Each palletizing arm needs two identical plates to carry its identification, one on the painted side of its cast base and one on the painted side of its suction head. Both places are flat, and the smaller free field common to them is 55 x 45 mm. The plates carry no load, but sacks and gloves brush past the one on the head, and cement dust is wiped off both. They must stay readable for the machine's life. 400 a year.

Nothing pulls on this plate, so it only has to last and stay put. Stainless 304 needs no coating that wiping could wear away. At 48 x 26 mm it leaves at least 3 mm of the field free at each end.

The sheet is 0.5 mm thick. It is glued, which spares tapped holes in two bodies, and so thin an edge gives a passing sack little to catch. The corners have a 2 mm radius for the same reason. It is cut by laser and tumbled to take off the burr.

A blank plate would identify nothing, so the arm's type and number are engraved by laser after tumbling, 0.1 mm deep; printed ink would wear off under the wiping. The letters are 4 mm high, twice the least that would do. Both plates of an arm bear the same number; the program draws the first arm's, and the engraver counts on from there.

The brief gives neither the maker's name and address nor the year of make. The lower 12 mm of the plate are left free for them, and the lead engineer has to supply them before the first plates are engraved.

The part in CadQuery (millimetres):

```python
"""Rating plate."""

import math

import cadquery as cq

RATING_PLATE = (48, 26, 0.5)
TEXT = (("PALLETIZING", 6), ("ARM 0001", 0))  # each line, and the height of its foot; the number is each arm's own
LETTER, LETTER_PITCH = (2, 3.6), 3.4  # width and height between the middles of the strokes
STROKE = (0.4, 0.1)  # wide, deep
# A letter's strokes run from key to key of a number pad, with 7 8 9 at its top and 1 2 3 at its foot
STROKES = {"A": "14863 46", "E": "9713 46", "G": "971365", "I": "82", "L": "713", "M": "17593", "N": "1739", "P": "17964", "R": "17964 53", "T": "79 82", "Z": "7913", " ": "",
           "0": "17931", "1": "482", "2": "796413", "3": "7931 46", "4": "746 93", "5": "974631", "6": "971364", "7": "792", "8": "17931 46", "9": "647931"}


def rating_plate_blank():
    return cq.Workplane("XY").rect(*RATING_PLATE[:2]).extrude(RATING_PLATE[2]).edges("|Z").fillet(2)


def rating_plate_text():
    """The engraved strokes, on the plate's outer face."""
    (wide, high), thick = LETTER, STROKE[0]
    text = cq.Sketch()
    for line, foot in TEXT:
        left = -(LETTER_PITCH * (len(line) - 1) + wide) / 2
        for k, letter in enumerate(line):
            for run in STROKES[letter].split():
                keys = [(left + k * LETTER_PITCH + (int(n) - 1) % 3 * wide / 2, foot + (int(n) - 1) // 3 * high / 2) for n in run]
                for (ax, ay), (bx, by) in zip(keys, keys[1:]):
                    length = math.hypot(bx - ax, by - ay)
                    angle = math.degrees(math.atan2(by - ay, bx - ax))
                    text = text.push([((ax + bx) / 2, (ay + by) / 2)]).rect(length + thick, thick, angle)
    return text.reset().clean()


plate = (
    rating_plate_blank()
    .faces(">Z")
    .workplane()
    .placeSketch(rating_plate_text())
    .cutBlind(-STROKE[1])  # engraved after tumbling
)

result = plate
```
